Design the intermediate shaft of a camera cart's gearbox, 40 a year, which takes drive from a belt pulley and passes it to a 40-tooth, module 1.5 spur gear whose axis is 42.75 mm away. From the midpoint between its two 6800 bearings (bore 10 mm, inner faces at ±15 mm), the gear's teeth lie from −11 to +1 mm; the pulley, bore 10 mm with a 3 mm keyway, sits from +24 to +52 mm with its belt centred at +34 and an M5 set screw at +48, opposite the keyway, and a brake hub with the same bore and keyway sits from −38 to −26 mm. The belt brings 1.75 N m and pulls sideways with about 150 N, and the brake holds 1 N m.

A 42.75 mm centre distance with 40 teeth leaves 17 for this shaft: 1.5 × (40 + 17) / 2. I cut them on the shaft itself, which saves a joint and keeps the teeth true to the journals. They are 14 mm wide, 1 mm past the mating gear at each side.

Tooth load is 1.75 / 0.01275 = 137 N. 42CrMo4 lets the teeth be induction hardened while the core stays tough. The shaft is turned from both ends and hobbed, then the journals are ground to 9.98 mm. At that size they slide into the bearings, so retaining compound must fix the inner rings, which would otherwise creep round under the belt's steady pull and wear the journals.

A 12 mm middle section gives each bearing a shoulder. The belt's pull, 16.5 mm beyond the bearing's centre, bends the 10 mm journal to about 25 MPa. A 16 mm key drives the pulley and a 10 mm key the brake; both press on their keyways with about 15 MPa. The set screw's grip keeps the pulley from creeping off. The flat under it gives it a seat but runs out at the shaft's end, with no step to catch a loose screw, so the screw is set in threadlocker.

CAD program (CadQuery, mm):

```python
"""Layshaft."""

import math
import cadquery as cq

SHAFT_D, SHAFT_FLAT, FLAT_L, SLIDE_FIT = 10, 0.5, 10, 0.02
KEY = 3
KEY_DEPTH = 1.8
SHORT_KEY = 10
LONG_KEY = 16
MODULE = 1.5
PINION_TEETH = 17
GEAR_Y = -11
GEAR_W = 12
LAY_D = 12
ROOT_R = 0.8
PULLEY_Y, PULLEY_HUB, PULLEY_L = 52, 8, 28  # the pulley overhangs its bearing, so that the belt is changed without opening the gearbox
BELT_Y = PULLEY_Y - (PULLEY_L + PULLEY_HUB) / 2
MOTOR_PLATE_Y = 15
BEARING_PLATE_Y = -15
GEAR_PLATE_T = 8
BRAKE_FLANGE = 3
BRAKE_HUB = (17, 12)
BRAKE_Y = BEARING_PLATE_Y - GEAR_PLATE_T
BRAKE_KEY_Y, LAYSHAFT_END = BRAKE_Y - BRAKE_FLANGE - BRAKE_HUB[1] / 2, -40


def block(xs, ys, zs):
    size = [max(span) - min(span) for span in (xs, ys, zs)]
    return cq.Workplane().box(*size, centered=False).translate((min(xs), min(ys), min(zs)))


def polar(radius, angle):
    return radius * math.cos(angle), radius * math.sin(angle)


def gear_teeth(module, teeth, workplane, backlash=0.1):
    """Involute teeth of 20 degrees; a tooth stands on +x."""
    pitch = module * teeth / 2
    base, root, tip = pitch * math.cos(math.radians(20)), pitch - 1.25 * module, pitch + module
    involute = lambda r: math.tan(a := math.acos(min(base / r, 1))) - a
    half = lambda r: (math.pi * module / 2 - backlash) / (2 * pitch) + involute(pitch) - involute(r)
    low = max(base, root + 0.3 * module)
    middle, foot = (low + tip) / 2, half(low) + 0.2 * module / root
    fill = [(root + 0.2 * module, half(low) + 0.02 * module / root), (root, foot)]
    profile = workplane.moveTo(*polar(low, -half(low)))
    for k in range(teeth):
        a, b = k * math.tau / teeth, (k + 1) * math.tau / teeth
        profile = (
            profile.threePointArc(polar(middle, a - half(middle)), polar(tip, a - half(tip)))
            .lineTo(*polar(tip, a + half(tip)))
            .threePointArc(polar(middle, a + half(middle)), polar(low, a + half(low)))
        )
        floor = [polar(r, a + turn) for r, turn in fill] + [polar(r, b - turn) for r, turn in fill[::-1]]
        if k < teeth - 1:
            floor.append(polar(low, b - half(low)))
        for point in floor:
            profile = profile.lineTo(*point)
    return profile.close()


def flat(radius, z, length=FLAT_L):
    """A flat on +x for a set screw."""
    return block((radius - SHAFT_FLAT, radius + 1), (-radius, radius), (z - length / 2, z + length / 2))


def key_seat(z):
    """The floor of a keyway, which lies opposite the flats."""
    return cq.Plane(origin=(KEY_DEPTH - SHAFT_D / 2, 0, z), xDir=(0, 0, 1), normal=(-1, 0, 0))


def keyway(seat, length):
    return cq.Workplane(seat).slot2D(length, KEY).extrude(KEY)


LAYSHAFT_FLAT = PULLEY_Y - PULLEY_HUB / 2

r, journal, ends = LAY_D / 2, (SHAFT_D - SLIDE_FIT) / 2, (LAYSHAFT_END, PULLEY_Y)
start = [(0, ends[0]), (journal - 0.5, ends[0]), (journal, ends[0] + 0.5), (journal, BEARING_PLATE_Y), (r, BEARING_PLATE_Y)]
end = [(r, MOTOR_PLATE_Y), (journal, MOTOR_PLATE_Y), (journal, ends[1] - 0.5), (journal - 0.5, ends[1]), (0, ends[1])]
pinion = gear_teeth(MODULE, PINION_TEETH, cq.Workplane("XY", origin=(0, 0, GEAR_Y - 1))).extrude(GEAR_W + 2)

shaft = (
    cq.Workplane("XZ")
    .polyline(start + end)
    .close()
    .revolve(360, (0, 0, 0), (0, 1, 0))
    .union(pinion)
    .edges(
        cq.selectors.BoxSelector(
            (-r - 1, -r - 1, BEARING_PLATE_Y + 1), (r + 1, r + 1, MOTOR_PLATE_Y - 1), boundingbox=True
        )
    )
    .fillet(ROOT_R)
    .cut(flat(SHAFT_D / 2, LAYSHAFT_FLAT))
    .cut(keyway(key_seat(BELT_Y), LONG_KEY))
    .cut(keyway(key_seat(BRAKE_KEY_Y), SHORT_KEY))
)

result = shaft
```
